Solvent vapour leaves a turning flask through a hollow shaft, which runs in a seal at the condenser. Distances are from the seat under the shaft's flange, toward the condenser.
- Hub: bore 22.25 mm as far as 74.5 mm; recess for the flange 52 mm across; the seat is a soft ring with a 26 mm bore.
- A flange 51 mm across clamps it from the flask's side, with a sealing ring between.
- Lip seal: 21.8 mm bore when free, touching from 86 to 89.5 mm.
- A sheltering collar in the condenser ends at 148 mm on its short side; the shaft must stay inside it.
- A fixed 8 mm tube runs through, and at least 150 mm² must stay open for vapour.
- Up to 210 rpm, full vacuum, ethanol, hexane, toluene, autoclave at 121 °C.
- 300 a year.

Everything here touches vapour, and the seal needs a hard, smooth track. Borosilicate glass gives both and survives the autoclave. The piece is worked from tube on a glass lathe, annealed, then ground and polished outside.

The outside is 22 mm, so the hub's bore centres it and the lip is stretched by 0.2 mm. At 210 rpm the lip sees only 0.24 m/s. The bore is 17 mm: less the 8 mm tube, 227 - 50 = 177 mm² stays open, and the wall is a sturdy 2.5 mm.

The flange is 51 mm across and 4 mm thick. Where it meets the tube there is a fillet of 1.5 mm radius, because a sharp corner in glass starts cracks, and it still fits inside the soft ring's bore. The tip ends at 147.5 mm, just within the collar. Its last 4 mm taper to 20.4 mm, so it enters the lip without cutting it.

The part in build123d (millimetres):

```python
"""Vapour shaft. The seat under its flange lies at z = 49.5, and the condenser is toward -z."""

from math import hypot, radians, sin, tan
from build123d import *

GLASS_FLANGE_R = 25.5
CUSHION_T = 1.5
HUB_FLOOR = 48
SHAFT_Z = HUB_FLOOR + CUSHION_T
VAPOUR_SHAFT = ([(10.2, -98), (11, -94), (11, SHAFT_Z, 1.5), (GLASS_FLANGE_R, SHAFT_Z), (GLASS_FLANGE_R, SHAFT_Z + 4)], [(8.5, -99), (8.5, SHAFT_Z + 5)])  # the tip leads into the lip


def arcs(points):
    """The profile with each rounded corner worked out as an arc."""
    out = []
    for i, p in enumerate(points):
        if len(p) != 3:
            out.append(p)
            continue
        corner = Vector(p[:2])
        a, b = [(Vector(q[:2]) - corner).normalized() for q in (points[i - 1], points[(i + 1) % len(points)])]
        half = radians(a.get_angle(b)) / 2
        start, end = corner + a * p[2] / tan(half), corner + b * p[2] / tan(half)
        mid = corner + (a + b).normalized() * p[2] * (1 / sin(half) - 1)
        out += [(start.X, start.Y), (end.X, end.Y, mid.X, mid.Y)]
    return out


def path(points, close=False):
    points = arcs(points)
    pairs = zip(points, points[1:] + [points[0][:2]] * close)
    return Wire([Edge.make_three_point_arc(a[:2], b[2:], b[:2]) if len(b) == 4 else Edge.make_line(a[:2], b) for a, b in pairs if hypot(a[0] - b[0], a[1] - b[1]) > 1e-6])


def outline(points):
    face = Face(path(points, close=True))
    return face if face.normal_at().Z > 0 else -face


def turned(section):
    with BuildPart() as body:
        with BuildSketch(Plane.XZ):
            add(section if isinstance(section, Face) else outline(section))
        revolve(axis=Axis.Z)
    return body.part


def solid(points):
    """A profile turned about z and filled to the axis."""
    return turned([(0, points[0][1]), *points, (0, points[-1][1])])


def blown(*tubes):
    """Glass of several (place, profiles) that open into each other."""
    with BuildPart() as glass:
        for place, (outer, _) in tubes:
            add(place * solid(outer))
        for place, (_, inner) in tubes:
            add(place * solid(inner), mode=Mode.SUBTRACT)
    return glass.part


HERE = Location()

result = blown((HERE, VAPOUR_SHAFT))
```
